A drone drops its package by drawing a steel pin out of a cord loop. This carriage holds the pin and its servo, and slides under the battery bay.

Datum: the cord's place along the slide, midway between the rails, at the slide's top face; u toward the entry end, v sideways, z up (mm).
- Rails: 44.6 apart, 3.3 high, with lips under the outer 3 of each edge. Stop at u = -14. A latch window in the -v rail spans u = 43 to 49.3. No tools to remove it.
- Pin: 3 x 40, along u at v = -1, z = -23.8; tip at u = -6 when shut, drawn back 9.2.
- Collar on the pin: 14 across, u = 15.9 to 21.9 when shut. Its travel must end 0.5 past each position.
- Servo: two screws at u = 4.25 and 31.95, z = -12; flange face at v = 18.5.
- Cord 4 thick, pulling 15 N down.
- Three a year.

Three posts under a 3 mm slide do the work. The first two form a fork with a 5 mm gap for the cord. Shut, the pin's tip sits 3.5 mm inside the far post, so the load hangs on a pin held at both ends. Drawn back, the tip clears the gap by 0.7 mm. The second and third posts stand either side of the collar and stop it 0.5 mm past each end. The fork's flat feet steady a narrow package; the collar hangs 2 mm lower.

Two pads take the servo's screws.

The latch is a 36 mm arm, 5 mm wide, cut out of the slide's edge, with a barb and a thumb tab. Bending it 1.3 mm takes about 6 N.

It is printed solid in PETG with the slide on the bed, so the arm bends along its layers. The 3.3 mm way for the pin is then drilled true through all three posts.

CAD program (FreeCAD, mm):

```python
"""Release carriage. Three posts guide the pin. The load hangs between the first two and is drawn up against their flat feet; the last two stop the collar."""

import FreeCAD as App
import Part
from FreeCAD import Vector
from math import radians, sin

PILOT_D = 1.8
SLIDE_PLAY = 0.3
LEAD_IN = 0.5
RAIL_LIP = 3
SLIDE_W, SLIDE_T = 44, 3
RELEASE_ENDS = (52, -14)
CATCH_L = 36
CATCH_T = 5
CATCH_GAP = 1.7
BARB = 1.3
BARB_AT = 3
BARB_L = 5
TAB_L = 8
TAB_H = 12
SERVO_U = 23.5
SERVO_Z = -12
SERVO_OFFSET = 5.4
SERVO_HOLES = 27.7
SERVO_FLANGE_V = 18.5
CRANK = 8
CRANK_SWING = 35
BOLT_D = 3
BOLT_V = -1
BOLT_Z = -23.8
COLLAR_L = 6
BOLT_TRAVEL, OVERTRAVEL = 2 * CRANK * sin(radians(CRANK_SWING)), 0.5
COLLAR_U = SERVO_U - BOLT_TRAVEL / 2 - COLLAR_L / 2
FORK_FROM, FORK_GAP, FORK_W, FORK_FOOT, POST_L = -10, 5, 14, 5, 7.5
GUIDE_TO, STOP_FROM, STOP_TO = COLLAR_U - OVERTRAVEL, COLLAR_U + COLLAR_L + BOLT_TRAVEL + OVERTRAVEL, 39
SIGNS = (1, -1)


def block(x, y, z):
    """A box between two values on each axis."""
    (x0, x1), (y0, y1), (z0, z1) = sorted(x), sorted(y), sorted(z)
    return Part.makeBox(x1 - x0, y1 - y0, z1 - z0, Vector(x0, y0, z0))


def bore(shape, d, mouth, way, depth, lead=LEAD_IN):
    """A hole with a lead-in at its mouth."""
    shape = shape.cut(Part.makeCylinder(d / 2, depth, mouth, way))
    return shape.cut(Part.makeCone(d / 2 + lead, d / 2, lead, mouth, way))


def outline(points):
    """A closed polygon on the underside of the slide."""
    corners = [Vector(x, y, -SLIDE_T) for x, y in points]
    return Part.Face(Part.makePolygon(corners + corners[:1]))


GROOVE_V = SLIDE_W / 2 + SLIDE_PLAY


def slide(start, end):
    """A plate for the bay's rails, with a thumb catch at its start."""
    edge, arm, length = -SLIDE_W / 2, -SLIDE_W / 2 + CATCH_T, abs(end - start)
    tab = (edge + RAIL_LIP + SLIDE_PLAY, edge + RAIL_LIP + SLIDE_PLAY + 3)
    up = Vector(0, 0, SLIDE_T)
    plate = outline([(0, edge), (length - 1, edge), (length, edge + 1),
                     (length, -edge - 1), (length - 1, -edge), (0, -edge)]).extrude(up)

    # slot behind the catch, with a round end
    slot_end = CATCH_L - CATCH_GAP / 2
    a = Vector(slot_end, arm + CATCH_GAP, -SLIDE_T)
    b = Vector(0, arm + CATCH_GAP, -SLIDE_T)
    c = Vector(0, arm, -SLIDE_T)
    d = Vector(slot_end, arm, -SLIDE_T)
    tip = Vector(CATCH_L, arm + CATCH_GAP / 2, -SLIDE_T)
    slot = Part.Wire([
        Part.LineSegment(a, b).toShape(),
        Part.LineSegment(b, c).toShape(),
        Part.LineSegment(c, d).toShape(),
        Part.Arc(d, tip, a).toShape(),
    ])
    plate = plate.cut(Part.Face(slot).extrude(up))
    plate = plate.cut(block((0, TAB_L + CATCH_GAP), (arm, tab[1] + CATCH_GAP), (-SLIDE_T, 0)))

    plate = plate.fuse(block((0, TAB_L), tab, (-TAB_H, 0)))
    nose = -GROOVE_V - BARB
    barb = outline([(BARB_AT, edge), (BARB_AT, nose), (BARB_AT + 1, nose), (BARB_AT + BARB_L, edge)])
    plate = plate.fuse(barb.extrude(up)).removeSplitter()
    if end < start:
        plate = plate.mirror(Vector(0, 0, 0), Vector(1, 0, 0))
    return plate.translated(Vector(start, 0, 0))


SERVO_SCREWS = [SERVO_U - SERVO_OFFSET + s * SERVO_HOLES / 2 for s in SIGNS]
SERVO_BODY = (22.8, 12.2)

posts = []
for start, end in ((FORK_FROM, -FORK_GAP / 2), (FORK_GAP / 2, GUIDE_TO), (STOP_FROM, STOP_TO)):
    post = block((start, end), (BOLT_V - FORK_W / 2, BOLT_V + FORK_W / 2), (BOLT_Z - FORK_FOOT, -SLIDE_T))
    posts.append(bore(post, BOLT_D + SLIDE_PLAY, Vector(end, BOLT_V, BOLT_Z), Vector(-1, 0, 0), end - start))
for u, s in zip(SERVO_SCREWS, SIGNS):
    post = block((u - s * 2.2, u + s * 3.5), (SERVO_FLANGE_V - POST_L, SERVO_FLANGE_V), (SERVO_Z - 4, -SLIDE_T))
    pilot = Part.makeCylinder(PILOT_D / 2, POST_L, Vector(u, SERVO_FLANGE_V, SERVO_Z), Vector(0, -1, 0))
    posts.append(post.cut(pilot))
posts.append(block((SERVO_SCREWS[1], SERVO_SCREWS[0]), (SERVO_FLANGE_V - POST_L, SERVO_FLANGE_V), (SERVO_Z + SERVO_BODY[1] / 2 + SLIDE_PLAY, -SLIDE_T)))

result = slide(*RELEASE_ENDS).multiFuse(posts).removeSplitter()
Part.show(result)
```
